Please design the lid of the robot's hull. People step on it: 150 kg, anywhere.

Datum: middle of the hull's top, x to the rear, y to the right.
- The hull ends at x ±118. Its walls leave an opening of 217 × 149 mm.
- M4 screws into the walls: (±112, ±66) and (0, ±78).
- Handles stand at y ±84.
- A 60 mm hose flange lies against each end face at y = 0. It rises 5 mm above your underside, 33 mm wide there.
- Roller brackets: 6 mm spring pins at (97, ±78) and (111, ±78), 1.4 kN each, with M4 screws through them.
- Tool pivot blocks: M5 screws into the wall at (-112, ±35), and M4 screws at (-100, ±35) with no wall below.

Dry dust, hard handling. Weight is welcome, as it gives the tracks grip. 100 a year.

The standing load sets the thickness. Counting only a 100 mm strip across the 149 mm opening, 1470 N at midspan gives 205 MPa in 4 mm steel, against a yield of 235. In 3 mm it would be 365. Steel also adds the wanted weight, 1.2 kg.

The plate is laser cut and powder coated, 236 × 167 mm, which leaves 0.5 mm to each handle. It is as long as the hull, so the coating would jam between the two hose flanges. A notch 36 mm wide and 0.5 mm deep at each end gives them room.

The wall screws get 4.5 and 5.5 mm clearance holes. The bracket pins get 6 mm holes without play, so that they and not the screws take the side load. The two pivot screws with no wall below thread into the plate itself, where 4 mm gives over five turns of M4.

The model, in FreeCAD:

```python
"""Deck. x = 0 lies 18 ahead of the hull's middle, so x here is the brief's x plus 18; z runs up from the underside."""

import FreeCAD as App
import Part
from FreeCAD import Vector

SIDES = (-1, 1)  # left, right
PITCH = {2: 0.4, 3: 0.5, 4: 0.7, 5: 0.8, 6: 1.0, 12: 1.5}
CLEAR = {2: 2.4, 3: 3.4, 4: 4.5, 5: 5.5, 6: 6.6}
hull_x, hull_length = 18, 236
hull_front, hull_rear = hull_x - hull_length / 2, hull_x + hull_length / 2
deck_t = 4
end_t = 12
end_xs = (hull_front + end_t / 2, hull_rear - end_t / 2)
deck_half = 83.5
lid_side_y = 78
lid_end_y = 66
deck_notch_w, deck_notch_depth = 36, 0.5  # behind each hose port's flange, so that the coated deck drops in between the two
foot_xs = (115, 129)
deck_screws = [(x, s * lid_end_y) for x in end_xs for s in SIDES] + [(hull_x, s * lid_side_y) for s in SIDES]
foot_screws = [(x, s * lid_side_y) for s in SIDES for x in foot_xs]
foot_pin_d = 6
block_y = 25
block_w = 20
block_screw_xs = (end_xs[0], -82)


def tapped(size, top, depth=None, pitch=None):
    """A tapped hole down from top; a blind one is drilled three pitches deeper."""
    down = Vector(0, 0, -1)
    if not depth:
        return Part.makeCylinder(size / 2, deck_t, top, down)
    pitch = pitch or PITCH[size]
    thread = Part.makeCylinder(size / 2, depth, top, down)
    return thread.fuse(Part.makeCylinder((size - pitch) / 2, depth + 3 * pitch, top, down))


deck = Part.makeBox(hull_length, 2 * deck_half, deck_t, Vector(hull_front, -deck_half, 0))
corners = [e for e in deck.Edges if e.BoundBox.ZLength > deck_t / 2]
deck = deck.makeFillet(2, corners)

cuts = [
    Part.makeBox(2 * deck_notch_depth, deck_notch_w, deck_t, Vector(x - deck_notch_depth, -deck_notch_w / 2, 0))
    for x in (hull_front, hull_rear)
]
cuts += [Part.makeCylinder(CLEAR[4] / 2, deck_t, Vector(x, y, 0)) for x, y in deck_screws]
cuts += [Part.makeCylinder(foot_pin_d / 2, deck_t, Vector(x, y, 0)) for x, y in foot_screws]
for s in SIDES:
    y = s * (block_y + block_w / 2)
    cuts.append(Part.makeCylinder(CLEAR[5] / 2, deck_t, Vector(block_screw_xs[0], y, 0)))
    cuts.append(tapped(4, Vector(block_screw_xs[1], y, deck_t)))
deck = deck.cut(cuts)

result = deck
Part.show(result)
```
